This part stands a 250 kg robot arm on the floor and holds the fixed side of its upright axis; 1,000 are needed a year. Heights count from the floor, x from the axis to the rear. A Ø170 reducer sits at height 146 on nine M12, on a Ø142 circle, and brings peaks of 3,600 N m tilting and 2,450 N m twisting; round it a ring of radius 94 to 127.5 turns, down to height 139.5. M16 floor anchors lie on a 420 mm square. At x = 251 a 144 × 120 mm cable panel takes six M5 on 131 × 102, centred at height 77; its harness needs a slack loop inside and a Ø48 tube up the axis. A stop block at height 139, with two M10 at x = 163 and 185, takes blows of 341 J. Fork-lift tines of 80 × 40 mm must lift the arm.

The part never moves, so its weight loads no joint, and grey iron gives stiffness at a low price. Sand casting forms the hollow shape at 1,000 a year.

A drum of about Ø270 with walls of some 13 mm carries the moment down from the reducer. Its Ø244 room holds the cable loop and opens into a rear box for the panel. The drum's ceiling is 28 mm thick, and the M12 go in from below, where their heads clear the turning ring.

Four diagonal ribs lead from the drum towards the corners. Only four corner feet, 15 mm high, touch the floor, so little area is milled. At peak, with the arm over one corner, the opposite anchor pulls 3,600 / 0.594 = 6.1 kN.

Openings on both sides are 69 mm high and 97 clear beside the drum, for the tines. Two reamed holes for 10 mm dowels take the stop's sideways blow, so its screws only hold it down.

The model, in build123d:

```python
"""Base."""

import math
from collections import namedtuple
from functools import cache
from build123d import *

Holes = namedtuple("Holes", "on spots d depth kind head", defaults=("drilled", None))  # drilled, reamed, tapped or tapped through; head: (diameter, depth) of a counterbore
Seat = namedtuple("Seat", "on steps")  # a stepped bore, H7 where it is bored to size: (diameter, depth, lead-in chamfer)
Flat = namedtuple("Flat", "on outline height")  # a milled face: what stands on it within the outline (corners, or a diameter) is cut away
Slot = namedtuple("Slot", "on length depth")  # a gauge slot along x, with round ends


def polar(r, angle):
    return r * math.cos(math.radians(angle)), r * math.sin(math.radians(angle))


def circle_of(pcd, count, start=0):
    return [polar(pcd / 2, start + 360 * k / count) for k in range(count)]


def grid(xs, ys):
    return [(x, y) for x in xs for y in ys]


def oblong(x0, x1, y0, y1, r=0):
    return [(x0, y0, r), (x1, y0, r), (x1, y1, r), (x0, y1, r)]


def square(size, r=0):
    return oblong(-size / 2, size / 2, -size / 2, size / 2, r)


def above(z, on=Plane.XY, at=(0, 0)):
    """The face at height z of a plane, looking the same way."""
    return Plane(on.from_local_coords((*at, z)), on.x_dir, on.z_dir)


def below(z, on=Plane.XY, at=(0, 0)):
    """The face at height z of a plane, looking the other way."""
    return Plane(on.from_local_coords((*at, z)), on.x_dir, -on.z_dir)


def dowel_slot(on, hole):
    """The pilot centres a reducer, and the dowel on its x axis only clocks it: this slot is close across, and free along the radius."""
    r, reach, deep = (hole.d + PLAY) / 2, hole.d / 2 + DOWEL_FLOAT, hole.depth - 2
    return Flat(above(-deep, on, hole.spots[0]), oblong(-reach, reach, -r, r, r), deep)


GAUGE = 5  # with the axis at zero, a pin of this size passes through a hole in the turning side into the one here
STOCK, DRAFT, LEAD = 3, 1.2, 0.5  # machining stock, pattern draft, lead-in chamfer
PLAY = 0.04
MILLED = 0.04  # on a pilot bore that is too large for the boring head: within H8, which is 0 to 0.063 at this size
DOWEL_FLOAT = 1  # at each end of a dowel's slot
PITCH = {3: 0.5, 4: 0.7, 5: 0.8, 6: 1, 8: 1.25, 10: 1.5, 12: 1.75, 24: 1.5, 36: 1.5}  # coarse up to M12, fine above
CLEAR = {3: 3.4, 4: 4.5, 5: 5.5, 6: 6.6, 8: 9, 10: 11, 12: 13.5}
Cycloid = namedtuple("Cycloid", "ratio length carrier pilot case_from case_to flange flange_from flange_to bore")
RV1 = Cycloid(37.75, 72.6, 170, 210, 22, 70, 250, 32, 54, 61)
RV1_OUT_SPOTS = circle_of(142, 9)
RV1_DOWEL = Holes(below(0), [(-71, 0)], 8, 10)
RV1_FACE = 146
FACE_RING_D, FACE_RING_DEEP = 70, 1.5  # the recess of the O-rings that seal flat joints inside their bolts
J1_STOP_SPOTS = [(163, 0), (185, 0)]
J1_STOP_PLATE = oblong(142, 203, -42, 42, 4)
J1_STOP_DOWELS = Holes(below(0), [(176, -20), (176, 20)], 10, 12, "reamed")  # they take the blow
BASE_SIZE, BASE_CORNER, FOOT_SIZE, FOOT_HEIGHT, PLATE_TOP = 500, 55, 110, 15, 34
DRUM_R, DRUM_TOP, DRUM_BOSS, DRUM_BOSS_TOP = 135, 138, 182, RV1_FACE + 3
DRUM_ROOM_R, DRUM_CEILING = 122, 118
PLATE_POCKET, PLATE_POCKET_DEEP = [(238, -130, 10), (238, 130, 10), (144, 130, 10), (110, 96, 8), (184, 0, 140), (110, -96, 8), (144, -130, 10)], 9
PLATE_POCKET_TURNS = (90, 180, 270)
LIFT_POCKET_HALF, LIFT_POCKET_TOP, LIFT_WINDOW = 76, 125, oblong(114, 234, 35.5, 105, 5)
RIB_THICK, RIB_TOP, RIB_TOE = 13, 108, 222
BOX_HALF, BOX_END, BOX_TOP = 74, 251, 139
BOX_FACE = Plane((BOX_END, 0, 77), (0, 1, 0), (1, 0, 0))
BOX_TUNNEL, BOX_MOUTH, BOX_MOUTH_DEEP = oblong(-58, 58, -51, 47, 4), oblong(-58, 58, -51, 51, 4), 52
ANCHOR_HOLES = Holes(below(0), grid((-210, 210), (-210, 210)), 18, PLATE_TOP)  # for M16 floor anchors
ANCHOR_DOWELS = Holes(below(0), [(-172, -222), (172, -222)], 12, PLATE_TOP, "reamed")
BASE_SEAT = Seat(above(DRUM_BOSS_TOP), [(RV1.carrier + MILLED, DRUM_BOSS_TOP - RV1_FACE, LEAD), (FACE_RING_D, DRUM_BOSS_TOP - RV1_FACE + FACE_RING_DEEP, 0), (65, 7, 0), (48, DRUM_BOSS_TOP - DRUM_CEILING, LEAD)])
BASE_BOLTS = Holes(below(DRUM_CEILING), RV1_OUT_SPOTS, CLEAR[12], RV1_FACE - DRUM_CEILING, head=(22, 2))
BASE_CLAMP_HOLES = Holes(above(PLATE_TOP), grid((-215, 215), (-105, 105)), 9, PLATE_TOP - FOOT_HEIGHT)  # it is clamped by these on the mill
BASE_COVER_D = 274
BASE_COVER_FLAT = Flat(below(FOOT_HEIGHT + 4), BASE_COVER_D + 2, 5)
BASE_COVER_TAPS = Holes(BASE_COVER_FLAT.on, circle_of(260, 4, 45), 4, 8, "tapped")
BASE_EARTH_TAP = Holes(BASE_BOLTS.on, [(30, 88)], 5, 13, "tapped", BASE_BOLTS.head)
BASE_DOWEL_SLOT = dowel_slot(above(RV1_FACE), RV1_DOWEL)
BASE_STOP_FLAT = Flat(above(BOX_TOP), oblong(130, 216, -54, 54, 11), 5)
BASE_STOP_TAPS = Holes(above(BOX_TOP), J1_STOP_SPOTS, 10, 15, "tapped through")
BASE_STOP_DOWELS = J1_STOP_DOWELS._replace(on=above(BOX_TOP), depth=10)
BASE_ZERO_HOLE = Holes(above(LIFT_POCKET_TOP, at=polar(149, 75)), [(0, 0)], GAUGE, 8, "reamed")
BOX_FLAT = Flat(BOX_FACE, oblong(-90, 90, -80, 70, 11), 8)
PANEL_SPOTS = grid((-65.5, 65.5), (-51, 0, 51))
BOX_TAPS = Holes(BOX_FACE, PANEL_SPOTS, 5, 10, "tapped")
CUT, KEEP, ASIDE = Mode.SUBTRACT, Mode.INTERSECT, Mode.PRIVATE


def closed(arcs):
    """A face from arcs (start, middle, end) and corner points, joined by straight lines."""
    edges = [Edge.make_three_point_arc(*arc) for arc in arcs if len(arc) == 3]
    edges += [Edge.make_line(a[-1], b[0]) for a, b in zip(arcs, arcs[1:] + arcs[:1]) if (a[-1] - b[0]).length > 1e-6]
    face = Face(Wire(edges))
    return face if face.normal_at().Z > 0 else -face


def rounded(corners, grow=0):
    """A polygon of corners (x, y) or (x, y, radius). An anticlockwise one can be grown all round."""
    points, arcs = [Vector(*c[:2]) for c in corners], []
    for k, corner in enumerate(corners):
        a, b = (points[k] - points[k - 1]).normalized(), (points[(k + 1) % len(points)] - points[k]).normalized()
        turn = math.atan2(a.cross(b).Z, a.dot(b))
        p = points[k] + Vector(a.Y + b.Y, -a.X - b.X) * (grow / (1 + a.dot(b)))
        r = corner[2] + grow * math.copysign(1, turn) if corner[2:] and corner[2] else 0
        leg = r * math.tan(abs(turn) / 2)
        arcs.append([p - a * leg, p + (b - a).normalized() * (math.hypot(r, leg) - r), p + b * leg] if r > 0 else [p])
    return closed(arcs)


def wrapped(circles, grow=0):
    """The outline drawn anticlockwise round circles (x, y, radius); a negative radius is a hollow."""
    circles = [(Vector(x, y), r + grow) for x, y, r in circles]
    leaves = [math.degrees(math.atan2((q - p).Y, (q - p).X) - math.acos((r - s) / (q - p).length)) for (p, r), (q, s) in zip(circles, circles[1:] + circles[:1])]
    arcs = []
    for k, (centre, r) in enumerate(circles):
        sweep_angle = (leaves[k] - leaves[k - 1]) % math.copysign(360, r)
        arcs.append([centre + Vector(*polar(r, leaves[k - 1] + share * sweep_angle)) for share in (0, 0.5, 1)])
    return closed(arcs)


def round_face(d, at=(0, 0)):
    return Pos(*at) * Face(Wire.make_circle(d / 2))


def pad(sketch, start, end, on=Plane.XY, draft=0, edge=0, mode=Mode.ADD):
    """Extrudes a sketch between two heights of a plane; it narrows by the draft, and its far edge is rounded."""
    way = Plane((0, 0, 0), z_dir=(0, 0, end - start))
    solid = Solid.extrude(sketch, (0, 0, end - start))
    if draft:
        solid = solid.draft(solid.faces().sort_by(Axis(way.origin, way.z_dir))[1:-1], way, draft)
    if edge:
        solid = solid.fillet(edge, solid.faces().sort_by(Axis(way.origin, way.z_dir))[-1].edges())
    solid = on.offset(start) * solid
    return solid if mode == ASIDE else add(solid, mode=mode)


def disc(d, start, end, on=Plane.XY, at=(0, 0), **options):
    return pad(round_face(d, at), start, end, on, **options)


def spin(profile, on=Plane.XY, mode=Mode.ADD):
    """Revolves a profile of (radius, height) or (radius, height, fillet) about a plane's normal."""
    solid = on * Solid.revolve(Plane.XZ * rounded(profile), 360, Axis.Z)
    return solid if mode == ASIDE else add(solid, mode=mode)


def drill_depth(holes):
    """How deep the drill's full diameter goes: past a blind thread or reamed length."""
    return holes.depth + {"tapped": 2 * PITCH.get(holes.d, 0), "reamed": 1}.get(holes.kind, 0)


def drill_size(holes):
    return holes.d - (PITCH[holes.d] if "tapped" in holes.kind else 0.2 * (holes.kind == "reamed"))


def machine(*features):
    """Cuts flats, slots, seats and holes, in the order given."""
    for feature in features:
        if isinstance(feature, Flat):
            pad(rounded(feature.outline) if isinstance(feature.outline, list) else round_face(feature.outline), 0, feature.height, feature.on, mode=CUT)
        elif isinstance(feature, Slot):
            pad(wrapped([(side * (feature.length - GAUGE) / 2, 0, GAUGE / 2) for side in (-1, 1)]), 1, -feature.depth, feature.on, mode=CUT)
        elif isinstance(feature, Seat):
            profile, top = [(0, 0)], 0
            for d, depth, lead in feature.steps:
                profile += [(d / 2 + lead, -top)] * bool(lead) + [(d / 2, -top - lead), (d / 2, -depth)]
                top = depth
            spin(profile + [(0, -top)], feature.on, CUT)
        else:
            head, sunk = feature.head or (feature.d, 0)
            profile = [(0, 1), (head / 2, 1), (head / 2, -sunk)] if sunk else [(0, 0)]
            profile += [(feature.d / 2, -sunk), (feature.d / 2, -feature.depth)]
            if drill_depth(feature) > feature.depth:
                profile += [(drill_size(feature) / 2, -feature.depth), (drill_size(feature) / 2, -drill_depth(feature))]
            add([spin(profile + [(0, -drill_depth(feature))], above(0, feature.on, spot), ASIDE) for spot in feature.spots], mode=CUT)


@cache
def base_skin():
    half = BASE_SIZE / 2
    foot = [(half - FOOT_SIZE, half - FOOT_SIZE, 45), (half, half - FOOT_SIZE, 2), (half, half, BASE_CORNER), (half - FOOT_SIZE, half, 2)]
    rib = closed([[Vector(120, 25)], [Vector(RIB_TOE, 25)], [Vector(RIB_TOE, PLATE_TOP + 1), Vector(164, 65), Vector(DRUM_R + 1, RIB_TOP)], [Vector(120, RIB_TOP)]])
    with BuildPart() as gusset:
        pad(rounded(oblong(110, RIB_TOE + 10, -RIB_THICK / 2 - 1.5, RIB_THICK / 2 + 1.5)), 25, RIB_TOP + 5, draft=DRAFT)
        pad(rib, -20, 20, Plane.XZ, mode=KEEP)
        fillet([e for e in gusset.edges() if e.geom_type != GeomType.LINE and 100 < e.length < 125 and e.center().Z > 40], 4)
    with BuildPart() as pockets:
        pad(rounded(oblong(-LIFT_POCKET_HALF, LIFT_POCKET_HALF, -half, half)), FOOT_HEIGHT, LIFT_POCKET_TOP, draft=DRAFT)
        fillet(pockets.edges().group_by(Axis.Z)[-1].sort_by(SortBy.LENGTH)[:2], 11)
    with BuildPart() as base:
        pad(rounded(square(BASE_SIZE, BASE_CORNER)), FOOT_HEIGHT, PLATE_TOP, draft=DRAFT)
        spin([(0, 25), (DRUM_R + 12, 25), (DRUM_R + 12, PLATE_TOP - 0.5), (DRUM_R + 1, PLATE_TOP + 1, 8), (DRUM_R - 1.5, DRUM_TOP, 4), (DRUM_BOSS / 2 + STOCK, DRUM_TOP), (DRUM_BOSS / 2 + 2.5, DRUM_BOSS_TOP + STOCK), (0, DRUM_BOSS_TOP + STOCK)])
        add(pockets.part)
        pad(rounded(oblong(100, BOX_END + 5, -BOX_HALF - 1, BOX_HALF + 1)), FOOT_HEIGHT, BOX_TOP - 1.5, draft=DRAFT, edge=3)
        pad(rounded(J1_STOP_PLATE, 3), BOX_TOP - 5, BOX_TOP + 2, draft=5)
        for turn in (0, 90, 180, 270):
            pad(Rot(0, 0, turn) * rounded(foot), FOOT_HEIGHT, -STOCK, draft=DRAFT)
            add(Rot(0, 0, turn + 45) * gusset.part)
    return base.part


@cache
def base_rooms():
    with BuildPart() as room:
        spin([(0, FOOT_HEIGHT), (DRUM_ROOM_R, FOOT_HEIGHT), (DRUM_ROOM_R - 2, DRUM_CEILING, 10), (21, DRUM_CEILING), (21, DRUM_BOSS_TOP + STOCK), (0, DRUM_BOSS_TOP + STOCK)])
        pad(rounded(BOX_TUNNEL), -160, 8, BOX_FACE)
        pad(rounded(BOX_MOUTH), -BOX_MOUTH_DEEP, 8, BOX_FACE)
    with BuildPart() as window:  # for a fork-lift's tine
        pad(rounded(LIFT_WINDOW), -LIFT_POCKET_HALF - 2, LIFT_POCKET_HALF + 2, Plane.YZ)
        disc(2 * DRUM_R + 3, 0, DRUM_TOP, mode=CUT)
    pocket = pad(rounded(PLATE_POCKET), FOOT_HEIGHT, FOOT_HEIGHT + PLATE_POCKET_DEEP, edge=5, mode=ASIDE)
    return [room.part, window.part, Rot(0, 0, 180) * window.part, *[Rot(0, 0, turn) * pocket for turn in PLATE_POCKET_TURNS]]


with BuildPart() as base:
    add(base_skin())
    add(base_rooms(), mode=CUT)
    pad(rounded(square(BASE_SIZE + 10)), 0, -5, mode=CUT)
    spin([(0, DRUM_BOSS_TOP), (DRUM_BOSS / 2 - 1, DRUM_BOSS_TOP), (DRUM_BOSS / 2, DRUM_BOSS_TOP - 1), (DRUM_BOSS / 2, BOX_TOP), (100, BOX_TOP), (100, 170), (0, 170)], mode=CUT)
    machine(BASE_CLAMP_HOLES, BASE_BOLTS, ANCHOR_HOLES, ANCHOR_DOWELS, BASE_COVER_FLAT, BASE_COVER_TAPS, BASE_EARTH_TAP)
    machine(BASE_SEAT, BASE_DOWEL_SLOT, BASE_STOP_FLAT, BASE_STOP_TAPS, BASE_STOP_DOWELS, BASE_ZERO_HOLE, BOX_FLAT, BOX_TAPS)

result = base.part
```
